A toy quadcopter shows its front and rear by lights in its arms. This piece brings the light of a small board inside one arm to both of the arm's sides. Datum: rotor axis at the floor; u outward along the arm, v 90° anticlockwise from it.

- The arm's halves leave an opening in each side from z 27 to 31, from u −32 inward, with 0.9 corners. Outer faces at v ±6.1.
- The arm passes through the body's side. Its upper half ends about 3 mm inside, at u = −61.8 + 0.6v.
- Two posts, top z 27, carry 1.4 pegs at u −36.5 and −50.5.
- The lamp board, 18 × 5.4, must lie at z 28 on the same pegs.
- It should look dark when unlit.
- Put in from above, without fasteners; 400,000 a year.

Both sides need a strip, and the lamp board needs a seat 1 mm above the posts. One piece can do both. Two strips, 1.05 mm thick at the foot, fill the openings, and two cross bars tie them together. The bars are exactly 1 mm high, so they rest on the posts and carry the board. Their 1.7 mm holes drop over the pegs, and the arm's upper half then traps everything.

Tinted polycarbonate passes the lamps' light and looks dark when they are off. It is moulded in two plates, with no undercut. But the piece shrinks onto the steel between the strips, where upright faces 3.95 mm high would drag. So every face that rises from the foot leans by 0.5°. This takes 0.03 mm off each side of a strip at the top, and leaves it 0.98 mm thick there.

The strips are drawn 0.05 mm lower than the opening, so that they don't hold the arm's halves apart. Each of the three mouldings can stray by about as much, so the strips' height must be set in the mould by trial pieces with both halves. The inner ends follow the slanting end of the arm's upper half, inside the body, and stop about 1 mm short of it. A chamfer runs round each outer face, except at its inner end: 0.25 mm at the top and 0.28 mm at the foot.

CAD program (FreeCAD, mm):

```python
"""Light guide B."""

import math
import FreeCAD as App
import Part
from FreeCAD import Vector

PLAY = 0.1
ROTOR_X, ROTOR_Y, ARM_ANGLE = 70, 58, 31
SEAM = 27
ARM_ROOT_X = 17
ARM = [(-72, 6.2, 36.5, 22.4, 2), (-52, 6.2, 36.4, 22.4, 2), (-32, 6.1, 35.5, 22.6, 2.1), (-22, 6.3, 35.1, 22.6, 2.3), (-14, 7.5, 35.5, 22.4, 2.7),
       (-7, 10.3, 36.6, 22, 3.2), (1, 11.9, 36.9, 22, 3.3)]
STRIP_END, STRIP_TOP, STRIP_T, STRIP_CORNER = -32, 31, 1.05, 0.9
LAMP_PEGS = (-36.5, -50.5)
PEG_D = 1.5
LAMP_Z = 28
GUIDE_DRAFT = 0.5  # degrees, on every face that rises from the foot


def tan(degrees):
    return math.tan(math.radians(degrees))


def drafted_block(z, x0, x1, y0, y1, height, taper):
    """A block that stands on height z and narrows upward by the taper on all four sides."""
    inset = height * tan(taper)
    block = Part.makeWedge(x0, z, -y1, -y1 + inset, x0 + inset,
                           x1, z + height, -y0, -y0 - inset, x1 - inset)
    block.rotate(Vector(0, 0, 0), Vector(1, 0, 0), 90)  # a wedge narrows along y
    return block


def arm_place(side, end):
    """An arm's own frame: the origin under the rotor, x outward along the arm."""
    angle = math.degrees(math.atan2(end * tan(ARM_ANGLE), side))
    return App.Placement(Vector(side * ROTOR_X, end * ROTOR_Y, 0), App.Rotation(Vector(0, 0, 1), angle))


def strip_side(half, grow=0):
    """The light strip's rounded outline, across the full width of the arm."""
    block = Part.makeBox(50, 2 * half, STRIP_TOP - SEAM + grow, Vector(STRIP_END + grow - 50, -half, SEAM))
    return block.makeFillet(STRIP_CORNER, [e for e in block.Edges if e.BoundBox.YLength > half])


def make_light_guide_b():
    """Two strips in the arm's sides, tied by two bars that carry the lamp board."""
    half = ARM[2][1]
    guide = strip_side(half, -PLAY / 2)
    # all round both outer faces
    guide = guide.makeChamfer(0.28, [e for e in guide.Edges if abs(e.CenterOfMass.y) > half - 0.01])  # the draft leaves 0.25 of it at the top
    guide = guide.cut(drafted_block(SEAM, -90, 0, STRIP_T - half, half - STRIP_T, 6, -GUIDE_DRAFT))
    guide = guide.common(drafted_block(SEAM, -90, STRIP_END - PLAY / 2, -half, half, 6, GUIDE_DRAFT))  # leans the outer faces and ends in

    bars = [drafted_block(SEAM, x - 1.8, x + 1.8, 0.5 - half, half - 0.5, LAMP_Z - SEAM, GUIDE_DRAFT) for x in LAMP_PEGS]
    guide = guide.fuse(bars).removeSplitter()
    peg_r = (PEG_D + 0.2) / 2
    height = LAMP_Z - SEAM
    for x in LAMP_PEGS:
        guide = guide.cut(Part.makeCone(peg_r, peg_r + height * tan(GUIDE_DRAFT), height, Vector(x, 0, SEAM)))

    outside = Part.makeBox(100, 200, 20, Vector(0, -100, -10))
    root = App.Placement(Vector(ARM_ROOT_X + 1, 0, SEAM), App.Rotation(Vector(0, 1, 0), GUIDE_DRAFT))
    outside.Placement = arm_place(1, 1).inverse() * root
    return guide.common(outside).removeSplitter()  # the inner ends lean too


result = make_light_guide_b()
Part.show(result)
```
